Players press a mandolin's strings against frets set in this board. Everything is measured from the nut's face. The neck below is 29 mm wide there, widens by 0.06 mm per millimetre, and meets the body at 148 mm, where the top continues in the same plane.

Seventeen frets stand at 330 × (1 - 2^(-n/12)) mm. They are bars 1.2 mm thick and 3 mm high, to be glued in with 1 mm showing. An error of 0.1 mm at the last one can just be heard.

The soundhole's centre is at 248 mm. A flush oval ring surrounds it, 82 mm across and 52 mm along, with flanks of 66 mm radius, and must stay visible. Fingers and steel strings wear the surface for years, in dry and damp rooms. Annual quantity is 300.

Wear and exact fret places decide this piece. Rosewood stands up to fingers and strings. The board is faced, slotted and cut out in one setting, so no fret position depends on a second clamping.

It is 4 mm thick. Slots 2 mm deep leave 1 mm of the 3 mm bars showing, and 2 mm of wood underneath. A 3/64 inch cutter makes them 1.191 mm wide, 0.009 mm less than the bar, so frets tap in snugly and glue holds them. The slots run out at both sides, which lets the cutter pass straight through.

The sides follow the neck's taper and carry on over the top, to 42.5 mm wide. The end is a hollow arc, 0.5 mm outside the soundhole's ring. It lies 221.5 mm from the nut on the centre line, 15 mm past the last fret.

CAD program (FreeCAD, mm):

```python
"""Fingerboard. The nut's face is at y = 340, the soundhole lies toward y = 0, and z = 0 is the underside."""

import FreeCAD as App
import Part
from FreeCAD import Vector

HOLE_Y, HOLE_L, HOLE_W, HOLE_END_R = 92, 70, 40, 15.5
RING_OUT = 6
SCALE, NUT_Y, FRETS = 330, 340, 17
NUT_W = 29
BOARD_TAPER, BOARD_T = 0.06, 4
SLOT_W, SLOT_DEEP = 1.191, 2  # a 3/64 inch cutter: the bar is a snug fit and is glued
FRET_Y = [NUT_Y - SCALE * (1 - 2 ** (-n / 12)) for n in range(1, FRETS + 1)]


def board_width(y):
    return NUT_W + BOARD_TAPER * (NUT_Y - y)


def oval_side(grow=0):
    """A cylinder on the soundhole's long arc toward the nut, grown by this much."""
    x, sag = HOLE_L / 2 - HOLE_END_R, HOLE_W / 2 - HOLE_END_R
    drop = (x * x - sag * sag) / (2 * sag)  # from the hole's centre to the arc's
    return Part.makeCylinder(drop + HOLE_W / 2 + grow, BOARD_T, Vector(0, HOLE_Y - drop, 0))


corners = [
    Vector(s * board_width(y) / 2, y, 0)
    for s, y in ((1, HOLE_Y), (1, NUT_Y), (-1, NUT_Y), (-1, HOLE_Y))
]
board = Part.Face(Part.makePolygon(corners + corners[:1])).extrude(Vector(0, 0, BOARD_T))
board = board.cut(oval_side(RING_OUT + 0.5))

slots = [
    Part.makeBox(2 * NUT_W, SLOT_W, SLOT_DEEP, Vector(-NUT_W, y - SLOT_W / 2, BOARD_T - SLOT_DEEP))
    for y in FRET_Y
]

result = board.cut(Part.makeCompound(slots))
Part.show(result)
```
